The liquid of a 10 L crop-spray tank leaves through a neck at its lowest point, and the closure there must also carry the suction line. The neck is 44 mm across with a 30 mm opening, and stands 16 mm proud of a round well 58 mm wide. Moulded on it is a coarse thread of 4 mm pitch and 1.5 mm height, with two turns. A flat rubber ring 2 mm thick seals on the neck's end and also holds a strainer's rim. The suction elbow has a male G1/4 thread 5 mm long and seals on a flat face. Operators take the closure off to clean the strainer. Pressure is only the liquid's own head, but farm chemicals stay in contact with it. 200 a year.

At 200 a year a mould with an unscrewing core isn't worth its cost, so the cap is turned from acetal rod, which machines cleanly and cuts good threads.

The inside thread has 0.3 mm of play, because the neck's thread is moulded and not precise. Behind it a relief 48 mm across and 6 mm deep gives the threading tool its run-out and holds the rubber ring by its edge, so the ring stays in the cap when it comes off.

The outside is 56 mm across, which leaves 4 mm of wall round the relief. If it were smooth all round, a wet glove would slip on it, though operators have to unscrew the cap to reach the strainer. So twelve grip flutes run along its side, 1.5 mm deep and cut with an 8 mm cutter, which still leave 2.5 mm of wall. The rim is 14 mm deep and stops short of the tank's well, so the seal takes the load first.

The floor is 5 mm thick. A 24 mm boss below it lengthens the G1/4 thread to 11 mm and gives the elbow a flat sealing face.

The model, in FreeCAD:

```python
"""Sump cap."""

import math

import FreeCAD as App
import Part
from FreeCAD import Vector

G14 = 13.16
SUMP_D = 44
SUMP_THREAD = (SUMP_D, 4, 1.5, 1.2, 6)
THREAD_TURNS, THREAD_ANGLE, THREAD_PLAY, THREAD_LIFT = 2, 30, 0.3, 0.2
SUMP_RELIEF = (0, 6, 24)
SUMP_CORE_R = SUMP_D / 2 + THREAD_PLAY
SUMP_CAP_DEPTH = 14
SUMP_FLUTES, SUMP_FLUTE_D, SUMP_FLUTE_DEPTH = 12, 8, 1.5  # grip for a wet glove
SUMP_CAP_OUT = [(11, -11), (12, -10), (12, -5), (27, -5), (28, -4), (28, SUMP_CAP_DEPTH - 1), (27, SUMP_CAP_DEPTH)]
SUMP_CAP_IN = [
    (G14 / 2, -11),
    (G14 / 2, SUMP_RELIEF[0]),
    (SUMP_RELIEF[2], SUMP_RELIEF[0]),
    (SUMP_RELIEF[2], SUMP_RELIEF[1]),
    (SUMP_CORE_R, SUMP_RELIEF[1]),
    (SUMP_CORE_R, SUMP_CAP_DEPTH - 0.5),
    (SUMP_CORE_R + 0.5, SUMP_CAP_DEPTH),
]


def outline(points):
    """The closed wire through (r, z) points on the XZ plane."""
    return Part.makePolygon([Vector(r, 0, z) for r, z in points + points[:1]])


def half_section(outer, inner):
    """The section of a turned piece between its outer and its inner profile."""
    return Part.Face(outline(outer + inner[::-1]))


def coil(d, pitch, height, crest, start, turns, play=0):
    """The rib of a neck's thread; with play, the groove that takes it."""
    root, tip = d / 2 - 0.5, d / 2 + height + play
    half = (crest + play) / 2
    base = half + (tip - root) * math.tan(math.radians(THREAD_ANGLE / 2))
    helix = Part.makeHelix(pitch, turns * pitch, d / 2)
    helix.translate(Vector(0, 0, start))
    profile = outline([(root, start - base), (tip, start - half), (tip, start + half), (root, start + base)])
    return Part.Wire(helix).makePipeShell([profile], True, True)


def groove_start(start):
    """The seal pushes the cap down, off the neck, until the flanks bear."""
    return start - math.copysign(THREAD_LIFT, start)


def cap_grooves(d, pitch, height, crest, start):
    return [coil(d, pitch, height, crest, groove_start(start) + k * pitch, 1, THREAD_PLAY) for k in range(-1, THREAD_TURNS + 1)]


cap = half_section(SUMP_CAP_OUT, SUMP_CAP_IN).revolve(Vector(0, 0, 0), Vector(0, 0, 1), 360)
for groove in cap_grooves(*SUMP_THREAD):
    cap = cap.cut(groove)

flute_r = SUMP_CAP_OUT[4][0] - SUMP_FLUTE_DEPTH + SUMP_FLUTE_D / 2
flute = Part.makeCylinder(SUMP_FLUTE_D / 2, 3 * SUMP_CAP_DEPTH, Vector(flute_r, 0, -1.5 * SUMP_CAP_DEPTH))
for i in range(SUMP_FLUTES):
    cap = cap.cut(flute.rotated(Vector(0, 0, 0), Vector(0, 0, 1), i * 360 / SUMP_FLUTES))

result = cap
Part.show(result)
```
